A camera head pans endlessly under its mast, and this part is the fixed core it turns on. Datum: the mouth of the turning housing (bore 70), z downward.

- Mast: a slit socket, bore 30, 33 deep, mouth at z = -1, slit 26 long. M5 screws come in from both sides at z = -9 and -21. Rain must not pass the slit.
- Motor rotor: bore 40, 22 long, from z = 6.5.
- Two bearings: bore 30, 9 wide each, from z = 35.5 to 53.5, preloaded by an M30 × 1 nut below them.
- Slip ring: a capsule 22 × 77, put in from the top, with an M3 set screw at z = -15; its leads leave downward.
- Rain shield: a ring, bore 40.2, 2 thick, bonded on top of this part's flange at z = -1. It covers the housing's mouth, and its screws catch the head if the nut lets go.

The head weighs 11 kg and acts 270 mm below the datum; allow 3 g any way. Any one M5 screw must carry it. Yearly need: 12.

Everything here is round about one axis, so the part is turned, and the bearing journal is ground to 30.01 mm. Stainless 303 needs no coating on the journal or in the wet neck.

The diameters step down in order of fitting: a 43 mm step stops the rotor, 39.97 mm carries it, a 35 mm shoulder takes the bearings, and an M30 × 1 thread follows. A 69 mm flange fills the housing's mouth with 0.5 mm of gap all round.

The 29.97 mm neck has four M5 threads. Its O-ring groove starts 27.5 mm above the flange, just beyond the socket's 26 mm slit. The M5 threads and the set screw's M3 thread, which lies in the slit, break through to the bore below that O-ring, so all five screws go in with thread-locker to seal them. The bore is 22.05 mm down to z = 44, where a step to 19 mm stops the slip ring and lets its leads out.

At the first pair of screw holes, 324 N × 0.279 m = 90 N·m on about 1,400 mm³ gives 65 MPa.

The part in FreeCAD (millimetres):

```python
"""Pan shaft."""

import FreeCAD as App
import Part
from FreeCAD import Vector

LEAD = 0.5  # lead-in chamfers
BEARING_D = 30
BEARING_B = 9
SHOULDER_D = 35
NUT_T = 5.5
ENCODER_SEAT = 0.4
NECK_D = 30
NECK_L = 32
NECK_SCREWS = (8, 20)
NECK_LOCK = 14
NECK_GROOVE_D, NECK_GROOVE = 27.6, (-30.5, -28.5)  # for an O-ring above the slit of its socket
SLIP_D, SLIP_TOP, SLIP_L, SLIP_SEAT_D = 22, -1 - NECK_L, 77, 19

# Stations along a drive unit, from the sizes of its motor.
motor, stack, coil, bore, flange = 70, 18, 5, 40, 2
stator = flange + 1.5 + coil
floor = stator + stack + coil + 2.5
deck = floor + 1.5 + 2 * BEARING_B
seat = deck - 2 * BEARING_B
end = deck + NUT_T - ENCODER_SEAT - 0.2


def steps(*rows):
    """A turned contour as (radius, z), from rows of (diameter, from, to) with optional chamfers at both ends (negative in a bore)."""
    points = []
    for d, z0, z1, *edge in rows:
        a, b = edge or (0, 0)
        points += [(d / 2 - a, z0), (d / 2, z0 + abs(a)), (d / 2, z1 - abs(b)), (d / 2 - b, z1)]
    return list(dict.fromkeys(points))


def turned(outside, inside):
    points = [Vector(r, 0, z) for r, z in outside + inside[::-1]]
    section = Part.Face(Part.makePolygon(points + points[:1]))
    return section.revolve(Vector(0, 0, 0), Vector(0, 0, 1), 360)


rotor = stator - 2
top, past = -1 - NECK_L, rotor + stack + 5
neck = [(NECK_D - 0.03, top, NECK_GROOVE[0], 1, 0), (NECK_GROOVE_D, *NECK_GROOVE), (NECK_D - 0.03, NECK_GROOVE[1], -1)]
tail = [(BEARING_D + 0.01, seat, deck - 2), (BEARING_D - 1.6, deck - 2, deck), (BEARING_D, deck, end, 0, 0.7)]
outside = steps(
    *neck,
    (motor - 1, -1, flange, LEAD, 0),
    (bore + 3, flange, rotor),
    (bore - 0.03, rotor, past, 0, LEAD),
    (SHOULDER_D, past, seat),
    *tail,
)
inside = steps((SLIP_D + 0.05, top, SLIP_TOP + SLIP_L, -LEAD, 0), (SLIP_SEAT_D, SLIP_TOP + SLIP_L, end))

NECK_HOLES = [
    Part.makeCylinder(5 / 2, 6, Vector(0, i * NECK_D / 2, -1 - z), Vector(0, -i, 0))
    for i in (-1, 1)
    for z in NECK_SCREWS
]
SLIP_LOCK = Part.makeCylinder(3 / 2, 6, Vector(NECK_D / 2, 0, -1 - NECK_LOCK), Vector(-1, 0, 0))

part = turned(outside, inside)
for hole in NECK_HOLES + [SLIP_LOCK]:
    part = part.cut(hole)

result = part
Part.show(result)
```
